A toy drone holds its height by a pressure sensor on its control board, and gusts from the propellers or light on the chip would upset the reading. The sensor is a surface-mounted chip of about 2 x 2.5 mm, 1 mm high. Something has to cover it that lets the pressure through slowly and evenly. It rests on the board round the chip; the nearest neighbour, a switch, begins 5.5 mm from the chip's centre. It weighs next to nothing and carries no load, but it must stay in place through crashes. The yearly number is 200,000.

The cover has to be porous and soft, so I use open-cell polyurethane foam. Air pressure passes through its cells, while draughts are slowed and light is kept off. It is die cut from sheet, since the part has no shape beyond its outline.

A 5 x 5 mm square leaves at least 1.2 mm round the chip to stick to the board, and 3 mm to the switch. The foam is 3 mm thick, so it can bulge over the 1 mm chip and still have foam above it. The corners have a 1 mm radius, which makes them less likely to lift. Glue belongs on the rim only, as a film over the chip would close its port.

CAD program (CadQuery, mm):

```python
"""Barometer foam."""

import cadquery as cq

FOAM = (5, 5, 3)
DIE_CUT_R = 1

foam = (
    cq.Workplane("XY")
    .box(*FOAM, centered=(True, True, False))
    .edges("|Z")
    .fillet(DIE_CUT_R)
)

result = foam
```
